This shaft takes the handwheel's turning to a nitrided 72-tooth wheel, hobbed without a throat, of 0.8 mm normal module, 57.8 mm pitch diameter and 14.5° flanks, whose axis is 34.4 mm away; at the table's 15 N·m the teeth push with 520 N along the shaft, and the work must not drive it backwards. Measured outward from the point of mesh, the housing leaves a radius of 6.7 mm from −10 to 13 mm and 8.7 mm beyond, a sleeve with a 10 mm bore runs from 19 to 61.5 mm between 1 mm thrust washers of 16 mm outside diameter, an M10 × 1 nut sits from 62.5 to 77 mm, and a handwheel with an 8 mm bore from 77.5 to 100.5 mm has an M5 set screw at 82 mm. It runs in oil at hand speed, and 1,000 are needed a year.

Everything slides on from the handwheel's end, so the shaft steps down that way: a 15 mm thrust collar, 9.98 mm in the sleeve, M10 × 1 for the nut and 7.96 mm for the handwheel, with a flat 1 mm deep under its set screw.

The centre distance leaves an 11 mm pitch diameter for the worm. One start then gives a lead angle of 4.2°, whose tangent of 0.073 is below the friction of oiled steel, about 0.1. The work cannot turn it.

The worm overhangs its bearing. Where the neck meets the collar, bending is (520 × 5.5 + 134 × 14) N·mm / 62 mm³ = 76 MPa, which is low. The neck is 8.6 mm, below the 9 mm thread root, so the cutter runs out freely.

Straight wheel teeth touch the worm at points, under high pressure. The shaft is therefore turned from 42CrMo4, nitrided and ground.

The model, in build123d:

```python
"""Worm shaft."""

from math import asin, cos, degrees, pi, radians, sin, tan
from build123d import *

PLAY = 0.04
SNUG = 0.02
EDGE = 0.5  # broken edges
MODULE = 0.8
WORM_PD = 11
FLANK = 14.5
HELIX = degrees(asin(MODULE / WORM_PD))
LEAD = pi * MODULE / cos(radians(HELIX))
WORM_HALF, WORM_NECK, THRUST_D, THRUST_AT, SLEEVE_AT = 8, 8.6, 15, 14, 19
SHAFT_D, SHAFT_PITCH, SHAFT_RELIEF, TAIL_D, FLAT_DEPTH, FLAT_L = 10, 1, (62, 64), 8, 1, 8
SHIM_T = 1
NUT_END = 77
RIM_END = 100.5
HUB_SCREW_AT = 82
DOWN = (Align.CENTER, Align.CENTER, Align.MAX)
CUT = Mode.SUBTRACT


def polar(r, angle):
    return r * cos(radians(angle)), r * sin(radians(angle))


def radial(r, angle, z):
    """A place at radius r whose z axis points outward."""
    return Plane((*polar(r, angle), z), x_dir=(0, 0, -1), z_dir=(*polar(1, angle), 0)).location


def turned(profile):
    """Adds a body of revolution from its (radius, z) outline."""
    with BuildSketch(Plane.XZ) as section:
        Polygon(*profile, align=None)
    revolve(section.sketch, Axis.Z)


def rod(d, z0, z1, edge0=EDGE, edge1=EDGE):
    """The outline of one chamfered diameter, from z0 to z1."""
    points = [(d / 2 - edge0, z0), (d / 2, z0 + edge0), (d / 2, z1 - edge1), (d / 2 - edge1, z1)]
    return list(dict.fromkeys(points))


WORM_D, WORM_ROOT = WORM_PD + 2 * MODULE, WORM_PD - 2.5 * MODULE
WORM_EDGE = (WORM_D - WORM_NECK) / 2
WORM_GAP = LEAD / 2 - 2.5 * MODULE * tan(radians(FLANK))  # width at the root
SHAFT_PROFILE = [(0, -WORM_HALF), *rod(WORM_D, -WORM_HALF, WORM_HALF, WORM_EDGE, WORM_EDGE), (WORM_NECK / 2, THRUST_AT),
                 *rod(THRUST_D, THRUST_AT, SLEEVE_AT - SHIM_T, EDGE, 0), *rod(SHAFT_D - SNUG, SLEEVE_AT - SHIM_T, SHAFT_RELIEF[0], 0, 0),
                 *rod(SHAFT_D - 1.4 * SHAFT_PITCH, *SHAFT_RELIEF, 0, 0), *rod(SHAFT_D, SHAFT_RELIEF[1], NUT_END - 1, 0, 0),
                 *rod(TAIL_D - PLAY, NUT_END, RIM_END, 0), (0, RIM_END)]

with BuildPart() as groove:
    with BuildSketch(Plane.XZ) as section:
        root, out = WORM_ROOT / 2, WORM_D / 2 + 0.2
        wide = WORM_GAP / 2 + (out - root) * tan(radians(FLANK))
        Polygon((root, -WORM_GAP / 2), (out, -wide), (out, wide), (root, WORM_GAP / 2), align=None)
    sweep(section.sketch, Edge.make_helix(LEAD, LEAD, WORM_PD / 2), is_frenet=True)
with BuildPart() as shaft:
    turned(SHAFT_PROFILE)
    for k in range(-4, 4):
        add(Pos(0, 0, k * LEAD) * groove.part, mode=CUT)
    with Locations(radial(TAIL_D / 2, -90, HUB_SCREW_AT)):
        Box(FLAT_L, TAIL_D, FLAT_DEPTH, align=DOWN, mode=CUT)

result = shaft.part
```
